Customers clamp their grippers on the lower end of a robot's hollow shaft, 20 mm outside and 14 mm inside. If a clamp works loose, the gripper must not slide off, even when the lift pulls upwards with its full 375 N against a stuck part. Measured from the shaft's end, a 3.6 mm cross hole in its wall at 6.5 mm is there for this part to use, and the gripper's flat starts at 18 mm. The part is taken off by hand tools at every change of gripper, and is handled with bare, sometimes damp hands. One goes with each of 1,000 robots a year.

Friction alone is what has already failed when this part is needed, so it has to lock into the cross hole. A ring on the shaft, with one M5 dog-point set screw through its side, does that and comes off with one key.

The screw's 3.5 mm point has 9.6 mm², so 375 N shears it at 39 MPa. The ring is 28 mm across: a 3.95 mm wall gives the M5 thread something to hold, and gives the gripper a 4 mm step to land on, 2.35 mm of it flat between the chamfers. At 13 mm high, with the thread at mid-height, it meets the hole at 6.5 mm and ends 5 mm short of the flat.

I choose C45 steel because the thread is used at every change, turn it from bar and zinc plate it against damp hands. The edges have 0.8 mm chamfers.

The bore is 20.1 mm, measured after plating. Turned to 20 mm, the same as the shaft, it would lose another 0.016 mm to 0.008 mm of zinc all round, and the ring would jam on a shaft at the top of its h7 tolerance. At 20.1 mm it has 0.1 mm of play even there.

The part in build123d (millimetres):

```python
"""Tool ring. Keeps a gripper, which clamps on the shaft's 20 h7 end above it, from sliding off; its screw's dog point pins it to the shaft."""

from build123d import *

LEAD_IN = 0.5
SHAFT_D = 20
RING_PLAY = 0.1  # on the diameter, after plating
TOOL_RING = (28, 13)
DOG_SCREW = (5, 8)
DOWN = (Align.CENTER, Align.CENTER, Align.MAX)


def chamfered(profile):
    """The points of a half section; a third number on a corner is its chamfer."""
    points = []
    for before, corner, after in zip(profile[-1:] + profile, profile, profile[1:] + profile[:1]):
        here = Vector(*corner[:2])
        ends = [here + (Vector(*p[:2]) - here).normalized() * corner[2] for p in (before, after)] if len(corner) > 2 else [here]
        points += [(p.X, p.Y) for p in ends]
    return points


def half_section(profile):
    """A sketch of (radius, z) corners, to revolve about z."""
    with BuildSketch(Plane.XZ) as section:
        with BuildLine():
            Polyline(*chamfered(profile), close=True)
        make_face()
    return section.sketch


def ring_profile(bore, outside, height, edge=LEAD_IN):
    return [(bore / 2, 0, edge), (outside / 2, 0, edge), (outside / 2, height, edge), (bore / 2, height, edge)]


def bore(places, d, depth):
    with Locations(*places):
        Cylinder(d / 2, depth, align=DOWN, mode=Mode.SUBTRACT)


TOOL_RING_PROFILE = ring_profile(SHAFT_D + RING_PLAY, *TOOL_RING, 0.8)
TOOL_RING_SCREW = Pos(0, TOOL_RING[0] / 2, TOOL_RING[1] / 2) * Rot(-90, 0, 0)

with BuildPart() as ring:
    revolve(half_section(TOOL_RING_PROFILE), Axis.Z)
    bore([TOOL_RING_SCREW], DOG_SCREW[0], TOOL_RING[0] / 2)

result = ring.part
```
